- Keeps dirt out of an air cylinder's G1/8 ports in store and transit; the user pulls it out and throws it away.
- Datum: the port's spot face, 16.5 mm across. The thread below it is 8 mm deep, with crests at 8.8 mm diameter.
- The surface round the spot face is 1 mm higher, and the cap's outer lands are 1.5 mm higher. Nothing may stand above the lands, so that cylinders can be packed face to face.
- It goes in with a push of the thumb and must not shed chips into the port.
- No pressure.
- 4,000 a year, at the lowest piece price.

Soft polyethylene grips a thread without cutting chips, so the plug needs no thread of its own and its mould opens in a straight line. It is injection moulded in LDPE.

The stem tapers at 1° a side, from 9.0 mm under the head to 8.8 mm near its end. Its chamfered end enters easily, and the stem then wedges tighter on the 8.8 mm crests as it goes in. It is hollow, with a wall of 1 to 1.2 mm above the chamfer, so it can give. At 6 mm long it stays within the thread.

The head is 16 mm across and, but for a notch in its rim, covers the spot face with 0.25 mm to spare all round. At 1.4 mm thick it stands 0.4 mm above the nearby surface and still 0.1 mm under the lands. The gate is in the middle of a 0.2 mm dish, so its pip doesn't stand out.

With a plain rim the user couldn't pull the plug out: only 0.4 mm of the head stands clear, all of it rounded, and the 0.25 mm gap round it lets no nail or blade under the rim. So the rim has a notch 4 mm wide that cuts 1.5 mm inward, and from there a recess 0.7 mm high runs 1 mm further in under the head. A 2.5 mm screwdriver, 0.4 mm thick at its tip, goes in at a slant and lifts the head, levering on the edge of the surface round the spot face. The dish is only 10 mm across and stops short of the recess, so the lip that the blade lifts is 0.7 mm thick. The recess ends 5.5 mm from the axis, 0.3 mm outside the thread's countersink, so the port stays covered. Notch and recess both leave the mould in a straight line.

CAD program (CadQuery, mm):

```python
"""Port plug. The head's underside is z = 0; the hollow stem wedges in the G1/8 thread."""

from math import radians, tan
import cadquery as cq

EDGE = 0.5  # usual chamfer
PORT_CORE_D = 8.8
PLUG_D, PLUG_HEAD, PLUG_RIM, PLUG_DISH = 16, 1.4, 3, 0.2  # the rim is wide enough to keep the dish off the lifting recess
PIP_D = 1.2  # left by the gate
NOTCH_WIDTH, NOTCH_DEPTH, RECESS_DEPTH, RECESS_HEIGHT = 4, 1.5, 1, 0.7  # for a 2.5 mm screwdriver
PLUG_STEM, PLUG_WALL, PLUG_DRAFT = 6, 1, 1
PLUG_STEM_D = PORT_CORE_D + 0.2  # it wedges on the crests of the G1/8 thread


def half_section(*points, plane="XZ"):
    """Sketch for a revolve, from (diameter, height) points."""
    return cq.Workplane(plane).polyline([(d / 2, h) for d, h in points]).close()


dish, floor = PLUG_D - 2 * PLUG_RIM, PLUG_HEAD - PLUG_DISH
dish_ring = half_section(
    (PIP_D, floor), (dish - 2 * PLUG_DISH, floor), (dish, PLUG_HEAD), (PIP_D - PLUG_DISH, PLUG_HEAD)
).revolve(360, (0, 0, 0), (0, 1, 0))

taper = 2 * PLUG_STEM * tan(radians(PLUG_DRAFT))
inside = PLUG_STEM_D - 2 * PLUG_WALL - taper
stem = half_section(
    (PLUG_STEM_D, 0),
    (PLUG_STEM_D - taper * (1 - EDGE / PLUG_STEM), EDGE - PLUG_STEM),
    (PLUG_STEM_D - taper - EDGE, -PLUG_STEM),
    (inside, -PLUG_STEM),
    (inside - taper, 0),
).revolve(360, (0, 0, 0), (0, 1, 0))

# Lifting notch through the rim, then a recess under the head for the screwdriver's tip
notch_x = PLUG_D / 2 - NOTCH_DEPTH
notch = (
    cq.Workplane("XY")
    .box(2 * NOTCH_DEPTH, NOTCH_WIDTH, 4 * PLUG_HEAD, centered=(False, True, True))
    .translate((notch_x, 0, 0))
)
recess = (
    cq.Workplane("XY")
    .box(RECESS_DEPTH, NOTCH_WIDTH, 2 * RECESS_HEIGHT, centered=(False, True, True))
    .translate((notch_x - RECESS_DEPTH, 0, 0))
)

plug = (
    cq.Workplane("XY")
    .circle(PLUG_D / 2)
    .extrude(PLUG_HEAD)
    .faces(">Z")
    .edges()
    .fillet(EDGE)
    .cut(dish_ring)
    .union(stem)
    .cut(notch)
    .cut(recess)
)

result = plug
```
